Carries the tread of a rail wheel on a pallet shuttle. Distances run outward along the axle from the face of its bearing's inner ring.

- Axle: 30 mm, ends at 37, with an M10 thread in its end and a key of 8 x 7 x 25 centred at 22.
- A lip seal for a 42 mm shaft sits in the gear case from 1 to 8; the case ends at 8.
- A polyurethane tread, 110 mm outside, is moulded on from 11 to 54.5. It wants 8 mm of thickness and must not creep sideways.
- An end washer, 40 mm across and 4 thick, and a screw head 10 high must lie behind a cap. The cap is 84 mm across, with a 60 mm press-in spigot, and closes the wheel at 54.5.
- Load 4.5 kN at worst; torque up to 80 N m if this wheel alone grips.
- 1,600 a year, in dusty halls.

One turned piece of C45 does the work of seal sleeve, hub and rim. At the inner end a 42 mm boss, 11 long, runs in the lip seal. Soft, turned steel would not last there: dust under the lip would groove it, and the turning marks would pump grease out in one direction of travel. So the boss is induction-hardened to 55 HRC, 1 mm deep, and then plunge-ground to Ra 0.2 to 0.8 µm. Both end at 9, past the seal and 2 mm short of the rim, so the corner needs no undercut. The bore is finished and the keyway broached between the two: the keyway's corners leave only 2.3 mm of the boss's wall, which could crack in the quench. The rim behind it is 94 mm across, which gives the tread its 8 mm.

At the outer end the rim steps down to 84 mm for the last 4.5 mm. The tread fills that step and hooks over the rim's face, which stops it from creeping inward; outward the bond holds it.

The bore ends at 38, one millimetre past the axle, so the end washer clamps the hub and not the shaft. Washer and screw head reach 52. They lie in a recess 60 mm wide and 16.5 deep, whose mouth also takes the cap's spigot.

A broached keyway takes the torque: 80 N m at a 15 mm radius is 5.3 kN, about 105 MPa on the key's straight flank. The hub is blackened, but the rim stays bright for the tread's primer, and the ground boss for the seal's lip.

The model, in CadQuery:

```python
"""Wheel hub. z runs outward along the axle from the gear case's joint face; the inner ring's face, from which the brief measures, is at z = 38."""

import cadquery as cq

CAP_D = 84
TREAD_Z, HUB_D, HUB_STEP = (49, 92.5), 94, 88  # along the axle, from the gear case's joint face
HUB_BOSS_D, HUB_RECESS_D, HUB_RECESS_Z = 42, 60, 76
KEYS = {17: (5, 5, 3, 2.3), 19: (6, 6, 3.5, 2.8), 20: (6, 6, 3.5, 2.8), 25: (8, 7, 4, 3.3), 30: (8, 7, 4, 3.3), 35: (10, 8, 5, 3.3)}  # DIN 6885: width, height, t1, t2
LEAD_IN = 0.5


def keyway(bore):
    """A keyway right through a hub, on its +x side."""
    width, _, _, depth = KEYS[bore]
    return cq.Workplane("XY").box(bore / 2 + depth, width, 400, centered=(False, True, True))


# the boss is induction-hardened to 55 HRC and plunge-ground, for the seal
hub = (
    cq.Workplane("XY", origin=(0, 0, 38))
    .circle(HUB_BOSS_D / 2)
    .extrude(TREAD_Z[0] - 38)
    .faces("<Z")
    .edges()
    .chamfer(1)
)

# rim and outer face
hub = (
    hub.faces(">Z")
    .workplane()
    .circle(HUB_D / 2)
    .extrude(HUB_STEP - TREAD_Z[0])
    .faces(">Z")
    .workplane()
    .circle(CAP_D / 2)
    .extrude(TREAD_Z[1] - HUB_STEP)
)

# recess and bore, with their lead-ins
hub = (
    hub.faces(">Z")
    .workplane()
    .hole(HUB_RECESS_D, TREAD_Z[1] - HUB_RECESS_Z)
    .faces(">Z")
    .workplane()
    .hole(30)
)
hub = hub.faces(">Z").edges(cq.selectors.RadiusNthSelector(0)).chamfer(LEAD_IN)
hub = hub.edges(cq.selectors.RadiusNthSelector(0)).chamfer(LEAD_IN)

result = hub.cut(keyway(30))
```
